Three screw jacks that raise 600 kg stand on this plate; in an emergency stop one presses down with 7.6 kN. In mm from the centre, x rearwards, it rests on 12 mm rails at y ±131, with M6 threads at x −235, −130, 10, 64 and 140, and on 12 mm cross bars at x −249 and 156. Jack feet, with Ø50 spigots and four M5 on a 71 circle, stand at (108,0) and (−54,±93.5). A Ø70 gear unit rises through at (−155,0) and shifts 4 forwards or 12 back; its seat hangs from M6 screws on 56×88 round (−151,0), beside a tensioner on M5 at (−93,±13). A camera looks down at the centre through a Ø51.5 collar, on M4 at (0,±36) and (±36,0). Electrics use M4 at (47,±36), (3/153,±92), (−211/−119,92), M3 at (−220/−170/−120,−55/−115), M5 at (−104/−18,±129). Yearly: 200.

The jacks must stand parallel on one stiff plate, so their three 50 mm seats and screw holes are machined in one set-up after laser cutting. The plate is S355, 10 mm thick and 417 × 274 mm, which covers the rails and cross bars to their outer faces.

The rear jack is the worst case, 48 mm from its cross bar. Taking the plate as a beam between the cross bars, 7,600 × 48 × 357 / 405 = 322 N m. If only the 126 mm between the two side windows carries this, less the 50 mm hole, the stress is 6 × 322,000 / (76 × 10²) = 254 MPa, below the yield of 355. The rails help further.

A slot 71 mm wide and 87 mm long lets the gear unit through with its full travel. The camera's hole is 52 mm. Three windows save about 0.8 kg. The gear unit's seat, tensioner, camera and electrics screw into threads in the plate, without nuts. Zinc plating protects it and keeps the threads usable.

The part in build123d (millimetres):

```python
"""Lift base."""

from math import cos, radians, sin
from build123d import *

SIDES = (-1, 1)  # left, right
CORNERS = [(1, 1), (-1, 1), (-1, -1), (1, -1)]
CLEAR = {3: 3.4, 4: 4.5, 5: 5.5, 6: 6.6, 8: 9}
LEAD_IN = 0.5
THIRDS = (0, 120, 240)
BAR_STOCK = 12
RAIL_Y = 131
CROSS_BARS = (-249, 156)
GUSSETS = (124, 216)
LIFT_SCREWS_X = (-235, -130, 10, 64, 140)
JACK_R = 108
LIFT_BASE_T, LIFT_BASE_X = 10, (CROSS_BARS[0] - BAR_STOCK / 2, CROSS_BARS[1] + BAR_STOCK / 2)
JACK_PCD = 71
FOOT_D = 50
LIFT_MOTOR_X = -155.4  # the gear unit's axis
LIFT_GEAR_D = 70
GEAR_ROOM = LIFT_GEAR_D + 1
GEAR_SLOTS = (56, 88)
TAKE_UP, SLACK_OFF = 4, 12  # the gear unit's travel from there, to the front and to the rear
TENSION_X = -93
TENSION_HOLES = 26
CAMERA_HOLE, CAMERA_EARS = 52, 72
RELAY_AT = (47, 0)
RELAY_EARS = 72
DIN_Y = 92
DIN_SCREWS_X = (3, 153)
DRIVER_PITCH = GUSSETS[1] - GUSSETS[0]
LIFT_DRIVER_AT = (-165, 92)
BOARD_AT = (-170, -85)
BOARD_HOLES = (100, 60)
LIFT_WINDOWS = [(64, 30, LIFT_DRIVER_AT), *[(84, 50, (60, s * 88)) for s in SIDES]]  # in the lift base: length, width, middle; the electrics cover them
HARNESS_X = (-104, -18)
HARNESS_POST_Y = 129
CUT = Mode.SUBTRACT


def polar(r, angle, centre=(0, 0)):
    return centre[0] + r * cos(radians(angle)), centre[1] + r * sin(radians(angle))


def circle(pcd, count, start=0, centre=(0, 0)):
    return [polar(pcd / 2, start + 360 * k / count, centre) for k in range(count)]


def grid(along, across, centre=(0, 0)):
    return [(centre[0] + a * along / 2, centre[1] + b * across / 2) for a, b in CORNERS]


JACKS = [polar(JACK_R, a) for a in THIRDS]
FOOT_SCREWS = [p for jack in JACKS for p in circle(JACK_PCD, 4, 45, jack)]
LIFT_SCREWS = [(x, s * RAIL_Y) for s in SIDES for x in LIFT_SCREWS_X]
GEAR_TRAVEL, GEAR_MIDDLE = TAKE_UP + SLACK_OFF, (LIFT_MOTOR_X + (SLACK_OFF - TAKE_UP) / 2, 0)
GEAR_SEAT_SCREWS = grid(*GEAR_SLOTS, GEAR_MIDDLE)
CAMERA_SCREWS = [(0, s * CAMERA_EARS / 2) for s in SIDES]
SHROUD_SCREWS, RELAY_SCREWS = circle(CAMERA_EARS, 2), circle(RELAY_EARS, 2, 90, RELAY_AT)
DIN_SCREWS = [(x, s * DIN_Y) for s in SIDES for x in DIN_SCREWS_X]
LIFT_DRIVER_SCREWS = [(LIFT_DRIVER_AT[0] + s * DRIVER_PITCH / 2, LIFT_DRIVER_AT[1]) for s in SIDES]
BOARD_FIXINGS = grid(*BOARD_HOLES) + [(0, s * BOARD_HOLES[1] / 2) for s in SIDES]
BOARD_POSTS = [(BOARD_AT[0] + x, BOARD_AT[1] + y) for x, y in BOARD_FIXINGS]
TENSION_SCREWS = circle(TENSION_HOLES, 2, 90, (TENSION_X, 0))
HARNESS_POSTS = [(x, s * HARNESS_POST_Y) for s in SIDES for x in HARNESS_X]


def disc(d, z0, z1, spots=((0, 0),), mode=Mode.ADD):
    with Locations(*[(x, y, (z0 + z1) / 2) for x, y in spots]):
        Cylinder(d / 2, z1 - z0, mode=mode)


def rims(part, d):
    return part.edges().filter_by(GeomType.CIRCLE).filter_by(lambda edge: abs(2 * edge.radius - d) < 1e-3)


LIFT_BASE_TAPS = {6: GEAR_SEAT_SCREWS, 5: HARNESS_POSTS + TENSION_SCREWS, 4: CAMERA_SCREWS + SHROUD_SCREWS + RELAY_SCREWS + DIN_SCREWS + LIFT_DRIVER_SCREWS, 3: BOARD_POSTS}
LIFT_BASE_Y = RAIL_Y + BAR_STOCK / 2

front, rear = LIFT_BASE_X
with BuildPart() as part:
    with BuildSketch():
        with Locations(((front + rear) / 2, 0)):
            RectangleRounded(rear - front, 2 * LIFT_BASE_Y, 6)
        Circle(CAMERA_HOLE / 2, mode=CUT)
        with Locations(GEAR_MIDDLE):
            SlotCenterToCenter(GEAR_TRAVEL, GEAR_ROOM, mode=CUT)
        for length, width, middle in LIFT_WINDOWS:
            with Locations(middle):
                RectangleRounded(length, width, 12, mode=CUT)
    extrude(amount=LIFT_BASE_T)
    disc(FOOT_D, 0, LIFT_BASE_T, JACKS, CUT)
    chamfer(rims(part, FOOT_D).group_by(Axis.Z)[-1], LEAD_IN)
    disc(CLEAR[5], 0, LIFT_BASE_T, FOOT_SCREWS, CUT)
    disc(CLEAR[6], 0, LIFT_BASE_T, LIFT_SCREWS, CUT)
    for m, spots in LIFT_BASE_TAPS.items():
        disc(m, 0, LIFT_BASE_T, spots, CUT)

result = part.part
```
